- The face of a low warehouse robot. It carries a stop button, three push buttons, two corner sensors and two light bars; their places are open.
- Datum: floor, middle of the robot, and nose plane.
- It fills an opening in a 3 mm cover: 544 wide at 55 up, narrowing to 520 at 199 up, with 28 mm corners. In the middle the top edge dips to 152, 228 wide above and 126 below.
- The opening has no lower edge. Behind the panel's foot stands the frame's lip, up to 61, with its face 4 behind the wall's outer face.
- The wall is flat for 130, then bowed at R330, and leans back 1°.
- Cover tabs for 2.9 mm tapping screws, driven from behind: 186 up, at ±150 (27 behind the nose) and ±235 (68 behind).
- An obstacle sensor looks out at the middle, 104.5 up; its lens row is 70 wide and 23 high, and its front is 7 behind the nose.
- Buttons need flat seats: 22 mm thread for the stop, 19 for the others, 12 for the sensors.
- Each light bar's lens is 78 × 18 with 5 mm corners, and follows the bow. Its flange, 100 × 26, is bonded behind the wall.
- The stop button must take 200 N.
- 1,000 a year.

A bowed face with many seats and openings is one injection moulding in ABS, 3 mm thick and painted.

Buttons need flat seats, but the wall curves away. Each one therefore sits on the flat floor of its own dish, which opens to a round rim on the wall. The stop's dish is 88 across at the rim, so a palm reaches the button. The dishes, bosses and windows all run fore and aft, the way the mould opens.

The edge stays 0.3 clear of the cover's opening. Behind it a flange, 7 wide and 2.5 thick, laps the cover's inside, so the gap cannot be seen through. Four bosses with 2.4 mm holes meet the tabs, and their screws are hidden behind.

The sensor's window is 82 × 25, a little larger than its lens row. Its middle is 103.5 up, so it leaves 6 at each side of the row and 2 below, but nothing above. The row stays about 3 behind the wall, so the two don't touch. Two slots low on the bows take the light bars.

At 200 N on the stop I estimate 34 MPa against a yield of about 42. That is close, so it has to be tested.

CAD program (FreeCAD, mm):

```python
"""Front panel. The front is toward -x: the nose plane is x = -452, the middle of the robot y = 0, and the floor z = 0."""

import math

import FreeCAD as App
import Part
from FreeCAD import Vector

SIDES = (-1, 1)


def slope(angle):
    return math.tan(math.radians(angle))


NOSE = 452
HALF_W = 308
FLAT, BOW = 65, 330  # half the flat of an end, its bow
LEAN, WALL = 1, 3
GROUND, BELT, HUMP = 25, 55, 273
PANEL_FOOT, PANEL_HEAD, PANEL_ROUND = 272, 260, 28  # half widths below and above
FRONT_PANEL_TOP, NOTCH_TOP, NOTCH_FOOT, NOTCH_Z = 199, 114, 63, 152
PANEL_GAP, PANEL_FLANGE, FLANGE_T = 0.3, 7, 2.5
TABS = [(150, 27), (235, 68)]
TAB_DROP = 13
FRONT_DISHES = {"stop": (-199, 147, 88, 50, 52, 22.3), "power": (-123, 146, 55, 26, 20, 19.2), "reset": (126, 146, 48, 26, 20, 19.2),
                "mode": (200, 146, 38, 25, 41, 19.2), "left eye": (-244, 108, 25, 19, 70, 12.2), "right eye": (244, 108, 25, 19, 70, 12.2)}
RECESS, RECESS_Z = (82, 25), 103.5
LENS = (78, 18, 5)
LENS_Y = 203
LENS_Z = 79
LIP = 6


def patch(y0, y1, z0, z1, r):
    return [(y0, z0, r), (y1, z0, r), (y1, z1, r), (y0, z1, r)]


def outline(points, x):
    """A closed outline through (y, z) or (y, z, corner radius)."""
    corners = []
    for before, point, after in zip(points[-1:] + points[:-1], points, points[1:] + points[:1]):
        corner = Vector(x, point[0], point[1])
        if len(point) == 2:
            corners.append([corner])
            continue
        r = point[2]
        back = (Vector(x, before[0], before[1]) - corner).normalize()
        on = (Vector(x, after[0], after[1]) - corner).normalize()
        half = back.getAngle(on) / 2
        length = r / math.tan(half)
        middle = corner + (back + on).normalize() * (r / math.sin(half) - r)
        corners.append([corner + back * length, middle, corner + on * length])
    edges = []
    for corner, following in zip(corners, corners[1:] + corners[:1]):
        if len(corner) == 3:
            edges.append(Part.Arc(*corner).toShape())
        edges.append(Part.LineSegment(corner[-1], following[0]).toShape())
    return Part.Face(Part.Wire(edges))


def prism(points, x0, x1):
    """Extrudes an outline in y, z from x0 to x1."""
    return outline(points, x0).extrude(Vector(x1 - x0, 0, 0))


def pin(d, x0, x1, y, z, taper):
    """A round pin from x0 to x1, narrowing by taper on the way."""
    length = abs(x1 - x0)
    return Part.makeCone(d / 2, d / 2 - length * slope(taper), length, Vector(x0, y, z), Vector(x1 - x0, 0, 0))


ALONG_X = App.Rotation(Vector(0, 1, 0), Vector(0, 0, 1), Vector(1, 0, 0), "ZXY")  # sketches in y, z


def skin(inset=0):
    """The solid inside the leaning walls, inset from their outer face."""
    low = inset + (GROUND - BELT) * slope(LEAN)
    high = inset + (HUMP - BELT) * slope(LEAN)
    back = BOW - NOSE
    middle = Part.Face(Part.makePolygon([
        Vector(low - NOSE, -FLAT, GROUND), Vector(back, -FLAT, GROUND),
        Vector(back, -FLAT, HUMP), Vector(high - NOSE, -FLAT, HUMP),
        Vector(low - NOSE, -FLAT, GROUND)])).extrude(Vector(0, 2 * FLAT, 0))
    bows = []
    for y, turn in ((FLAT, 90), (-FLAT, 180)):
        centre = Vector(back, y, GROUND)
        bow = Part.makeCone(BOW - low, BOW - high, HUMP - GROUND, centre, Vector(0, 0, 1), 90)
        bow.rotate(centre, Vector(0, 0, 1), turn)
        bows.append(bow)
    return middle.multiFuse(bows).removeSplitter()


def wall_plane(y, z):
    """Tangent to the bowed end wall at y, z: x level, z outward."""
    angle = math.asin(max(abs(y) - FLAT, 0) / BOW)
    way = Vector(-math.cos(angle), math.copysign(math.sin(angle), y), 0)
    point = Vector(BOW - NOSE, math.copysign(min(FLAT, abs(y)), y), z) + way * (BOW - (z - BELT) * slope(LEAN))
    x_dir = Vector(0, 0, 1).cross(way)
    z_dir = (way + Vector(0, 0, slope(LEAN))).normalize()
    return App.Placement(point, App.Rotation(x_dir, z_dir.cross(x_dir), z_dir, "ZXY"))


def panel_outline(grow, foot):
    top = FRONT_PANEL_TOP
    half = [(PANEL_FOOT + grow, foot), (PANEL_HEAD + grow, top + grow, PANEL_ROUND + grow),
            (NOTCH_TOP - 0.4 * grow, top + grow, 20 + grow), (NOTCH_FOOT - 0.4 * grow, NOTCH_Z + grow, 20 - grow)]
    return half + [(-p[0], *p[1:]) for p in half[::-1]]


def ring(d, placement):
    wire = Part.Wire([Part.makeCircle(d / 2)])
    wire.Placement = placement
    return wire


def dish(y, z, rim, floor, depth, grow):
    """The hollow round a button: from its flat floor out to a round rim on the bowed wall."""
    if rim - floor < 8:
        return Part.makeCone(rim / 2 + grow + 1.5, floor / 2 + grow + 1.5, depth + grow, Vector(-NOSE, y, z), Vector(1, 0, 0))
    bottom = App.Placement(Vector(depth + grow - NOSE, y, z), ALONG_X)
    mouth = wall_plane(y, z) * App.Placement(Vector(0, 0, 0.3 - 0.3 * grow), App.Rotation(Vector(0, 1, 0), 180))
    return Part.makeLoft([ring(floor + 1.6 * grow, bottom), ring(rim + 2.6 * grow, mouth)], True, True)


def panel_plug():
    plug = prism(panel_outline(-PANEL_GAP, BELT), -NOSE - 5, 110 - NOSE)
    plug = plug.common(skin()).fuse(skin(WALL + 0.1)).removeSplitter()
    for y, z, rim, floor, depth, hole in FRONT_DISHES.values():
        plug = plug.cut(dish(y, z, rim, floor, depth, 0))
    return plug


def lens_window(side):
    """From y to y across the lens, as it goes through the wall."""
    plane = wall_plane(side * LENS_Y, LENS_Z)
    ys = [plane.multVec(Vector(x * LENS[0] / 2, 0, z)).y for x in SIDES for z in (-2, -6)]
    return patch(min(ys) - 0.2, max(ys) + 0.2, LENS_Z - LENS[1] / 2 - 0.3, LENS_Z + LENS[1] / 2 + 0.3, LENS[2] - 1)


reach = prism(panel_outline(-PANEL_GAP, BELT), -NOSE - 5, 110 - NOSE)
reach = reach.fuse(prism(panel_outline(PANEL_FLANGE, BELT + LIP + 2), -NOSE - 5, 110 - NOSE)).removeSplitter()

room = prism(panel_outline(-WALL, BELT - 1), -NOSE - 5, 120 - NOSE)
room = room.fuse(Part.makeBox(125, 2 * HALF_W, LIP + 3, Vector(-NOSE - 5, -HALF_W, BELT - 1))).removeSplitter()
room = room.common(skin(WALL)).fuse(skin(WALL + 0.1 + FLANGE_T)).removeSplitter()
for y, z, rim, floor, depth, hole in FRONT_DISHES.values():
    room = room.cut(dish(y, z, rim, floor, depth, WALL))
bosses = [(side * y, FRONT_PANEL_TOP - TAB_DROP, back) for y, back in TABS for side in SIDES]
for y, z, back in bosses:
    room = room.cut(pin(7, back - NOSE - 27, back - NOSE, y, z, 0.6))

part = panel_plug().common(reach).cut(room)
for y, z, rim, floor, depth, hole in FRONT_DISHES.values():
    part = part.cut(Part.makeCylinder(hole / 2, WALL + 2, Vector(depth - NOSE - 1, y, z), Vector(1, 0, 0)))
for y, z, back in bosses:
    part = part.cut(pin(2.4, back - NOSE + 0.5, wall_plane(y, z).Base.x + WALL + 0.3, y, z, 0.6))
recess = patch(-RECESS[0] / 2, RECESS[0] / 2, RECESS_Z - RECESS[1] / 2, RECESS_Z + RECESS[1] / 2, 3)
for window in [recess, *[lens_window(side) for side in SIDES]]:
    part = part.cut(prism(window, -NOSE - 1, 60 - NOSE))

result = part.removeSplitter()
Part.show(result)
```
